- Rotor shaft of a servo motor: 14.3 N m peak, 3000 rpm, both ways; 20,000 a year.
- Stations run rearward from the mounting face. Load: 490 N radial at −26.5, 98 N axial.
- Output: 22 h6 from −45 to −8; 8 × 7 × 32 key flush with the tip, its top 14 mm from the axis; M6 end thread.
- Lip seal for 25 mm, −6.5 to 0.5, in oil mist.
- Bearings: bore 25, 4.2 to 19.2, fitted from the front and held by a 1.2 mm circlip; bore 20, 151.5 to 165.5.
- Pressed on from the rear: ring, bore 30.93, 30 to 34; laminated core, bore 29.96, 34 to 94; ring, bore 27.93, 94 to 98.
- Brake hub: bore 25.02, 98.5 to 118.5, 8 × 7 × 18 key, circlip behind.
- Encoder: 1:10 taper, 9.1 mm at 170.5, tip at 181.5, M4 screw.

Everything slides on from one end or the other, so the diameters fall both ways from a 34 mm collar. Toward the rear they run 31, 30, 28, 25 and 20 mm. Each pressed piece passes clear of the seats behind its own, and only the core's seat is knurled.

C45 is turned from bar and its running seats are ground. Strength isn't the limit: in the front circlip groove, 23.9 mm across, bending is 490 × 30.7 / 1340 = 11 MPa before the notch effect.

The seal's track is hardened against the lip and ground to 24.9 mm, so the front bearing passes over it without scratching it. A ramp 0.8 mm high and 1.5 mm long leads the lip on. The bearing then seats on 25.01 mm against a 31 mm shoulder.

The output keyway is 4 mm deep and open at the tip. Both end threads have 60° centres for turning and grinding.

The model, in CadQuery:

```python
"""Shaft."""

import math
import cadquery as cq

LEAD_IN = 0.5
HOUSING_Z = 14
SPIGOT_L = 5
FRONT_BEARING, FRONT_HUB_END = (25, 52, 15), HOUSING_Z + SPIGOT_L  # 6205: bore, outside, width
NIP = 0.2  # the front bearing stands this far out of its housing, so that its outer ring can be clamped
SEAL, SEAL_Z = (25, 40, 7), -6.5  # DIN 3760, in a bore of 40 H8
RETAINER_Z = FRONT_HUB_END + NIP
FRONT_BEARING_Z = RETAINER_Z - FRONT_BEARING[2]
REAR_BEARING, REAR_BEARING_Z = (20, 47, 14), 151.5  # 6204
WAVE_Z = REAR_BEARING_Z + REAR_BEARING[2]
CORE_Z = 34
CORE_L = 60
CORE_END = CORE_Z + CORE_L
BALANCE_T = 4
BALANCE_EDGE = 0.3
SHAFT_D, SHAFT_OUT, SHAFT_USABLE = 22, 45, 37
SHOULDER_Z = SHAFT_USABLE - SHAFT_OUT
KEY_W, KEY_H, KEY_L, KEYWAY_DEPTH = 8, 7, 32, 4
KEYWAY_W = KEY_W - 0.02  # N9
END_THREAD, END_THREAD_L = 6, 20
FRONT_CENTRE, REAR_CENTRE = 8, 5  # 60 degree centres at the threads' mouths
JOURNAL_FIT = 0.01  # k5
TRACK_D, TRACK_LEAD = SEAL[0] - 0.1, (0.8, 1.5)  # the seal's track, inside h11, lets the bearing pass clear; the lip's ramp: high, long
ABUTMENT_D, ABUTMENT_END, COLLAR_D, CORE_SEAT_D = 31, 24, 34, 30
FRONT_RING_SEAT, REAR_RING_SEAT = 31, 28  # the front ring passes clear of the knurl's crests (30.4), the core clear of the rear ring's seat
HUB_SEAT_D, HUB_Z, HUB_SEAT_L, HUB_KEY_L = 25, CORE_END + BALANCE_T + 0.5, 20, 18
NECK_D, TAPER_Z, TAPER_D, TAPER_TIP_D, SHAFT_END, REAR_THREAD_L = 14, 170.5, 9.1, 8, 181.5, 9  # 1:10 encoder taper
CLIP_GROOVE = 23.9
CLIP_SLOT = 1.3


def on_top(height, station):
    """A plane on the keyways' side (+y), its z pointing away from the axis."""
    return cq.Plane(origin=(0, height, station), xDir=(1, 0, 0), normal=(0, 1, 0))


def shaft_steps():
    """(diameter, from, to, lead-in) of the shaft's steps, from the tip to the encoder's taper; a lead-in is (high, long)."""
    usual, small, journal, track_end = (LEAD_IN, LEAD_IN), (BALANCE_EDGE, BALANCE_EDGE), FRONT_BEARING[0] + JOURNAL_FIT, SEAL_Z + SEAL[2]
    return [(SHAFT_D, -SHAFT_OUT, SHOULDER_Z, usual), (TRACK_D, SHOULDER_Z, track_end, TRACK_LEAD), (journal, track_end, RETAINER_Z, ((journal - TRACK_D) / 2, LEAD_IN)),
            (ABUTMENT_D, RETAINER_Z, ABUTMENT_END, usual), (COLLAR_D, ABUTMENT_END, CORE_Z - BALANCE_T, usual), (FRONT_RING_SEAT, CORE_Z - BALANCE_T, CORE_Z, small),
            (CORE_SEAT_D, CORE_Z, CORE_END, small), (REAR_RING_SEAT, CORE_END, HUB_Z, small), (HUB_SEAT_D, HUB_Z, REAR_BEARING_Z, usual),
            (REAR_BEARING[0] + JOURNAL_FIT, REAR_BEARING_Z, WAVE_Z, usual), (NECK_D, WAVE_Z, TAPER_Z, usual)]


def shaft_points():
    """The shaft's outline; every step has a lead-in on its outer edge."""
    points = []
    for diameter, start, end, (high, long) in shaft_steps():
        r = diameter / 2
        points += [(r - high, start), (r, start + long)] if start <= ABUTMENT_END else [(r, start)]
        points += [(r, end - long), (r - high, end)] if end > ABUTMENT_END else [(r, end)]
    points += [(TAPER_D / 2, TAPER_Z), (TAPER_TIP_D / 2, SHAFT_END)]
    return [p for k, p in enumerate(points) if math.dist(p, points[k - 1]) > 0.001]


CLIP_SLOTS = [FRONT_BEARING_Z - CLIP_SLOT, HUB_Z + HUB_SEAT_L]

shaft = (
    cq.Workplane("XZ")
    .polyline([(0, -SHAFT_OUT), *shaft_points(), (0, SHAFT_END)])
    .close()
    .revolve(360, (0, 0, 0), (0, 1, 0))
)
for start in CLIP_SLOTS:
    shaft = shaft.cut(
        cq.Workplane("XY", origin=(0, 0, start)).circle(COLLAR_D / 2).circle(CLIP_GROOVE / 2).extrude(CLIP_SLOT)
    )

tip_keyway = (
    cq.Workplane(on_top(SHAFT_D / 2 - KEYWAY_DEPTH, -SHAFT_OUT))
    .slot2D(2 * KEY_L, KEYWAY_W, 90)  # open at the tip
    .extrude(KEY_H)
)
hub_keyway = (
    cq.Workplane(on_top(HUB_SEAT_D / 2 - KEYWAY_DEPTH, HUB_Z + HUB_SEAT_L / 2))
    .slot2D(HUB_KEY_L, KEYWAY_W, 90)
    .extrude(KEY_H)
)
shaft = shaft.cut(tip_keyway).cut(hub_keyway)

shaft = (
    shaft.faces("<Z").workplane(origin=(0, 0, -SHAFT_OUT))
    .cskHole(END_THREAD, FRONT_CENTRE, 60, END_THREAD_L)
    .faces(">Z").workplane(origin=(0, 0, SHAFT_END))
    .cskHole(4, REAR_CENTRE, 60, REAR_THREAD_L)  # M4
)

result = shaft
```
